- Front half of the cover round a balancing robot's base; it carries no frame load. Datum: middle of the axle, 160 above the floor.
- Two half-round end walls are bonded in: radius 104.7 about a line 8 above the axle, 4 thick, outer faces at x ±248. The tyres begin at ±257.
- Two bars, 26 wide and 18 high, stick out forward at x ±190, between 54 and 36 below the axle. The shell slides on over them from the front.
- A rangefinder 96 ahead of the axle, at heights from -10 to 25, needs 120° of free view.
- The torso cover's hem hangs 103 above the axle in front, and 162 ahead of it inside; this shell tucks in behind.
- The robot can pitch 26.5° forward, and the shell mustn't touch the floor.
- White and smooth. 10 a year, and 10 rear halves with the same outline; there is little money for tools.

Twenty halves a year with one outline suit a single raised tool and vacuum forming. I use 6 mm ABS sheet, painted white, and rout the openings, so front and rear differ only in the cutting. The draw stretches the sheet to roughly 1.8 times its area, which leaves about 3.3 mm on average for the 3.2 mm wall drawn, and less toward the seam. The tool sets the inside, so an uneven wall shows only outside.

Each end is half a drum of 108 mm outside radius, which leaves 0.1 mm round the end walls for the bond. Between them a belly bows forward to 186 mm. It blends into the drums with a 20 mm radius, and everything can be drawn off the tool in one direction.

The underside is 44 mm above the floor when upright. Pitched 26.5° forward, the belly's lower front still clears it by about 26 mm.

The shoulder above steps back to about 152 mm ahead of the axle at the torso's hem, and so tucks in behind it.

A slot of 310 x 46 mm gives the rangefinder about 140°. Its lower edge has three small nibs. Two 50 mm holes let the bars through with nearly 3 mm at their corners.

The model, in CadQuery:

```python
"""Base front shell. z counts from the floor, so the axle lies at z = 160; the front faces -y."""

import math
import cadquery as cq

LEG_X = 190
WALL, DRAFT, SEAM = 3.2, 3, 0.4
DRUM_R, DRUM_Z, BASE_X = 108, 168, 248
BELLY_MID, BELLY_RISE, BELLY_FULL = 175, 225, 0.64
INNER_FULLER = 0.0006  # keeps the wall even round the corners of a section
BELLY = [(0, 186, 131), (56, 181, 131), (112, 165, 129), (168, 134, 124), (224, 97, 105)]  # x, depth, drop under BELLY_MID
SHOULDER = [(204, 262, 208), (226, 250, 183), (248, 239, 163), (270, 226, 147), (292, 209, 136)]  # z, half width, depth
SHOULDER_FULL, CREASE_R, BLEND_R = 0.56, 10, 20
SLOT_L, SLOT_H, SLOT_Z = 310, 46, 166
NIB_PITCH, NIB_H, NIB_R, NIB_BLEND = 92, 2.5, 3, 8.5  # three nibs on the slot's lower edge; their roots have the router's radius
LEG_HOLE_D, LEG_HOLE_Z = 50, 106


def tan(angle):
    return math.tan(math.radians(angle))


def half_oval(left, right, depth, full):
    """Half of an oval on the x axis, bulging toward -y in one smooth curve; its sides lean in by the draft."""
    grip = full * depth
    lean = tan(DRAFT) * grip
    outline = (
        cq.Workplane("XY")
        .moveTo(-left, 0)
        .bezier([(-left + lean, -grip), (-full * left, -depth), (0, -depth)], includeCurrent=True)
        .bezier([(full * right, -depth), (right - lean, -grip), (right, 0)], includeCurrent=True)
        .close()
    )
    return cq.Face.makeFromWires(outline.val()).clean().outerWire()


def inset(rows, wall):
    """The rows of a loft, one wall further in, square to its slope."""
    out = []
    for k, row in enumerate(rows):
        a, b, c = rows[min(max(k - 1, 0), len(rows) - 3):][:3]
        shares = [(2 * row[0] - q[0] - r[0]) / ((p[0] - q[0]) * (p[0] - r[0])) for p, q, r in ((a, b, c), (b, c, a), (c, a, b))]
        slopes = [sum(share * v for share, v in zip(shares, values)) for values in zip(a[1:], b[1:], c[1:])]
        out.append((row[0], *(v - wall * math.hypot(1, slope) for v, slope in zip(row[1:], slopes))))
    return out


def base_body(wall=0.0, past=0.0):
    """The front half of the base: a drum along the axle, and a bowed belly under a hollow shoulder."""
    belly = inset([(-x, *rest) for x, *rest in BELLY[:0:-1]] + BELLY, wall)
    rows = inset(SHOULDER, wall)
    if past:
        rows.append(tuple(b + (b - a) * past / (rows[-1][0] - rows[-2][0]) for a, b in zip(*rows[-2:])))
    plans = [half_oval(half, half, depth, SHOULDER_FULL).moved(cq.Location((0, 0, z))) for z, half, depth in rows]
    shoulder = cq.Workplane(obj=cq.Solid.makeLoft(plans[:len(SHOULDER)])).union(
        cq.Workplane(obj=cq.Solid.extrudeLinear(plans[0], [], cq.Vector(0, 0, -rows[0][0])))
    )
    if past:
        shoulder = shoulder.union(cq.Workplane(obj=cq.Solid.makeLoft(plans[-2:])))

    sections = [
        half_oval(BELLY_RISE - wall, drop, depth, BELLY_FULL + INNER_FULLER * wall).moved(
            cq.Location(cq.Plane((x, 0, BELLY_MID), (0, 0, -1), (1, 0, 0)))
        )
        for x, depth, drop in belly
    ]
    body = (
        cq.Workplane(obj=cq.Solid.makeLoft(sections))
        .intersect(shoulder)
        .edges()
        .filter(lambda e: e.positionAt(0.5).y < -SHOULDER[2][2])
        .fillet(CREASE_R - wall)
    )

    drum_r, reach = DRUM_R - wall, BASE_X + past
    drum = (
        cq.Workplane("YZ", origin=(-reach, 0, 0))
        .moveTo(0, DRUM_Z - drum_r)
        .threePointArc((-drum_r, DRUM_Z), (0, DRUM_Z + drum_r))
        .close()
        .extrude(2 * reach)
    )

    def meets_drum(edge):
        """True for the edges where the belly and the shoulder run into the drum."""
        p = edge.positionAt(0.5)
        on_drum = abs(math.hypot(p.y, p.z - DRUM_Z) - drum_r) < 0.05
        return on_drum and p.y < -WALL and abs(p.x) < BASE_X - WALL

    return body.union(drum).edges().filter(meets_drum).fillet(BLEND_R + wall)


def base_shell():
    behind_seam = cq.Workplane("XZ").workplane(offset=SEAM / 2).rect(4 * BASE_X, 4 * BASE_X).extrude(-BASE_X)
    leg_holes = (
        cq.Workplane("XZ")
        .pushPoints([(LEG_X, LEG_HOLE_Z), (-LEG_X, LEG_HOLE_Z)])
        .circle(LEG_HOLE_D / 2)
        .extrude(BASE_X)
    )
    return base_body().cut(base_body(WALL, 5)).cut(behind_seam).cut(leg_holes)


def slot_outline():
    sill = SLOT_Z - SLOT_H / 2
    nib_x = NIB_PITCH + NIB_R
    return (
        cq.Sketch()
        .push([(0, SLOT_Z)])
        .slot(SLOT_L - SLOT_H, SLOT_H)
        .reset()
        .push([(k * NIB_PITCH, sill + NIB_H - NIB_R) for k in (-1, 0, 1)])
        .circle(NIB_R, mode="s")
        .reset()
        .vertices(cq.selectors.BoxSelector((-nib_x, sill - 1, -1), (nib_x, SLOT_Z, 1)))
        .fillet(NIB_BLEND)
        .reset()
    )


slot = cq.Workplane("XZ").placeSketch(slot_outline()).extrude(BASE_X)

result = base_shell().cut(slot)
```
